At the undriven end of each roller brush, the tube needs a shaft end. This end also has to fix where the whole brush sits along its axis, because the other end is left free.

Measured outward from the tube's end: the tube is 40 mm outside and 36 mm inside, with a 5 mm cross hole 8 mm in from its end. The bearing, 15 mm bore, lies from 13 to 22 mm; its inner ring is 20.4 mm across. The bearing's housing has a 24 mm opening outward of it, and the arm's outer face is at 27 mm.

The load is about 50 N across the shaft, turning at 350 rpm in dirty water. The brush is taken out for service, so the shaft must draw out of the bearing. Two a robot.

Water sits at this bearing all day, so I turn the stub from 303 stainless; at 50 N strength isn't the question.

A plug of 35.8 mm goes 22 mm into the tube and leaves 0.1 mm all round for retaining compound. A 5 mm hole lines up with the tube's, so a cross pin backs the adhesive. A 3 mm rim at the tube's full 40 mm sets the depth.

Then comes a 19 mm neck, which ends at 12.95 mm as the bearing's inner shoulder. It is smaller than the 20.4 mm inner ring, so it can't rub on the seal. The journal is 14.99 mm and slides through the bearing by hand. A circlip groove, 14.3 mm in diameter and 1.1 mm wide, starts at 22.05 mm. Shoulder and clip hold the brush endways, and taking the clip off frees it. The shaft ends at 30 mm.

The model, in OpenSCAD:

```openscad
// Idle stub.

$fn = 96;

LEAD = 0.5;  // lead-in chamfers
SLIP = 0.01;  // off a journal that a bearing slides on
B6002 = [15, 32, 9, 20.4];
ARM_Y = 515;
CORE_Y = 490;
CORE_D = 40;
CROSS_PIN_Y = 482;
STUB_PLUG = [35.8, 22];
STUB_RIM = 3;
STUB_NECK = 19;
IDLE_END = 520;
HOUSING_L = 12;
IDLE_PLAY = 0.05;
CLIP_GROOVE = [14.3, 1.1];

BEARING_AT = ARM_Y - HOUSING_L - CORE_Y;
CLIP_AT = BEARING_AT + B6002[2] + IDLE_PLAY;

plug_r = STUB_PLUG[0] / 2;
journal_r = (B6002[0] - SLIP) / 2;
shoulder = BEARING_AT - IDLE_PLAY;
end = IDLE_END - CORE_Y;

// The tube's end lies at z = 0.
module brush_stub() {
    difference() {
        rotate_extrude()
            polygon([
                [0, -STUB_PLUG[1]],
                [plug_r - LEAD, -STUB_PLUG[1]],
                [plug_r, -STUB_PLUG[1] + LEAD],
                [plug_r, 0],
                [CORE_D / 2, 0],
                [CORE_D / 2, STUB_RIM],
                [STUB_NECK / 2, STUB_RIM],
                [STUB_NECK / 2, shoulder],
                [journal_r, shoulder],
                [journal_r, end - LEAD],
                [journal_r - LEAD, end],
                [0, end]
            ]);
        translate([0, 0, CROSS_PIN_Y - CORE_Y])
            rotate([0, 90, 0])
                cylinder(d = 5, h = CORE_D + 2, center = true);
    }
}

module clip_groove() {
    translate([0, 0, CLIP_AT])
        linear_extrude(CLIP_GROOVE[1])
            difference() {
                circle(B6002[0]);
                circle(d = CLIP_GROOVE[0]);
            }
}

difference() {
    brush_stub();
    clip_groove();
}
```
